- Carries a floor-mounted robot arm of about 280 kg and is joined for good to the top of a cell's steel frame. The frame is open under the middle.
- The robot's foot is 400 mm square. From its centre, four M16 x 40 screws stand on a 320 mm square and reach 17 mm below the foot.
- Two 12 mm locating pins stand at (112, 174) and (−112, −174) and reach 18 mm below the foot.
- Screws on a 132 mm circle inside the foot must stay in reach from below.
- Loads: 3 kN m of tilting and 2.5 kN m of twist about the vertical.
- Indoor factory. 400 a year.

The plate has to weld to the frame, so it is S235, 20 mm thick. That holds the 17 mm of screw and the 18 mm of pin with a little to spare. Tilting puts about 3,000 / (2 x 0.32) = 4.7 kN on each screw of a pair, which is little for an M16.

The outline, 430 mm square, leaves 15 mm round the foot. It is laser-cut together with a 170 mm hole in the middle, which clears the heads on the 132 mm circle. A laser edge is too coarse for threads and locating pins, so the four M16 holes are drilled and tapped through and the two 12 mm holes are reamed. The plate weighs about 25 kg and is blackened.

The part in CadQuery (millimetres):

```python
"""Base plate. Its underside lies on z = 0; the foot stands on its top, z = 20, centred over the origin."""

import cadquery as cq

PLATE_W, PLATE_T, PLATE_HOLE = 430, 20, 170
FOOT_BOLTS = 320
FOOT_DOWEL = 12
DOWEL_AT = (112, 174)

DOWEL_SPOTS = [DOWEL_AT, (-DOWEL_AT[0], -DOWEL_AT[1])]

plate = (
    cq.Workplane("XY")
    .box(PLATE_W, PLATE_W, PLATE_T, centered=(True, True, False))
    .edges("|Z")
    .fillet(10)
    .faces(">Z")
    .workplane()
    .hole(PLATE_HOLE)
    .rarray(FOOT_BOLTS, FOOT_BOLTS, 2, 2)
    .hole(16)
    .pushPoints(DOWEL_SPOTS)
    .hole(FOOT_DOWEL)
)

result = plate
```
